- Five of these hold a live RF coil and centre a quartz vessel inside it.
- Datum: source axis; heights from the rear edge of the shell.
- Coil: 6.35 mm tube, mean radius 85, six turns rising 12 mm each. It passes 90° at height 124, and each next place, 72° on, is 2.4 mm higher.
- Vessel: radius 78, wall near 460 °C, slid in from the front. On its side it may rest 4 N on one comb.
- Brackets at every place: M4 screws across the comb at radius 102, heights 63 and 202, and a flat seat 3 mm off the radial plane.
- The deck, at heights 53 to 58, has a window 33 mm radially by 16 mm, centred at radius 93.5.
- At 234° a steel screw head comes down to height 211.
- The coil weighs about 0.5 kg. Vacuum.
- 600 a year, all alike.

What makes this awkward is the helix: five identical parts must hold it at five heights from brackets that are all level. The two screw slots therefore have 9.6 mm of travel, which is four steps of 2.4 mm. At 234° the comb sits lowest, with its top at 208, under the screw head.

Machinable ceramic insulates, stands the heat and can be milled from plate without a mould. The plate is 6 mm thick and the loads are a few newtons.

Seven notches at 12 mm pitch cover every position; the comb at 90° meets the tube seven times. They are 6.8 mm wide for the 6.35 mm tube and leave 5.2 mm webs. Their round ends reach radius 88.6, just beyond the tube. The inner edge stands at radius 79, 1 mm off the quartz, and a 4 mm chamfer at its front corner leads the vessel in.

The model, in FreeCAD:

```python
"""Coil comb, lying flat: x is the radius, y the height as it sits at 234° (the others sit up to 9.6 higher), z the thickness."""

import FreeCAD as App
import Part
from FreeCAD import Vector


def spaced(count, first):
    return [first + 360 * i / count for i in range(count)]


CLEAR = {2.5: 2.9, 3: 3.4, 4: 4.5, 5: 5.5}
COMB_ANGLES = spaced(5, 90)
BRACKET_ZS = (63, 202)
CHAMBER_R = 78
COIL_PITCH = 12
COIL_TURNS = 6
COIL_Z = 124
COMB_T, COMB_IN, COMB_OUT, COMB_LEAD_IN, COMB_SCREW, COMB_SCREW_R = 6, CHAMBER_R + 1, 108, 4, 4, 102
COMB_STEP, LOW_COMB = COIL_PITCH / len(COMB_ANGLES), 2  # the combs follow the helix; the lowest stands under the screw head at 234°
COMB_SHIFTS = [(i - LOW_COMB) % len(COMB_ANGLES) * COMB_STEP for i in range(len(COMB_ANGLES))]
COMB_TRAVEL = max(COMB_SHIFTS)
COMB_ENDS = (BRACKET_ZS[0] - COMB_TRAVEL - 6, BRACKET_ZS[1] + 6)
COMB_SLOTS = [z - COMB_TRAVEL / 2 for z in BRACKET_ZS]
NOTCH_W, NOTCH_DEPTH, NOTCH_ZS = 6.8, 9.6, [COIL_Z - COMB_SHIFTS[0] + i * COIL_PITCH for i in range(COIL_TURNS + 1)]


def slot(start, end, width):
    """Round-ended slot between two arc centres, as thick as the comb."""
    along = (end - start).normalize() * (width / 2)
    side = Vector(-along.y, along.x, 0)
    wire = Part.Wire([
        Part.LineSegment(start - side, end - side).toShape(),
        Part.Arc(end - side, end + along, end + side).toShape(),
        Part.LineSegment(end + side, start + side).toShape(),
        Part.Arc(start + side, start - along, start - side).toShape(),
    ])
    return Part.Face(wire).extrude(Vector(0, 0, COMB_T))


outline = Part.makePolygon([
    Vector(COMB_IN, COMB_ENDS[0], 0),
    Vector(COMB_OUT, COMB_ENDS[0], 0),
    Vector(COMB_OUT, COMB_ENDS[1], 0),
    Vector(COMB_IN + COMB_LEAD_IN, COMB_ENDS[1], 0),
    Vector(COMB_IN, COMB_ENDS[1] - COMB_LEAD_IN, 0),
    Vector(COMB_IN, COMB_ENDS[0], 0),
])
comb = Part.Face(outline).extrude(Vector(0, 0, COMB_T))

reach = Vector(NOTCH_DEPTH - NOTCH_W / 2, 0, 0)
for z in NOTCH_ZS:
    mouth = Vector(COMB_IN, z, 0)
    comb = comb.cut(slot(mouth - reach, mouth + reach, NOTCH_W))

travel = Vector(0, COMB_TRAVEL / 2, 0)
for z in COMB_SLOTS:
    screw = Vector(COMB_SCREW_R, z, 0)
    comb = comb.cut(slot(screw - travel, screw + travel, CLEAR[COMB_SCREW]))

result = comb
Part.show(result)
```
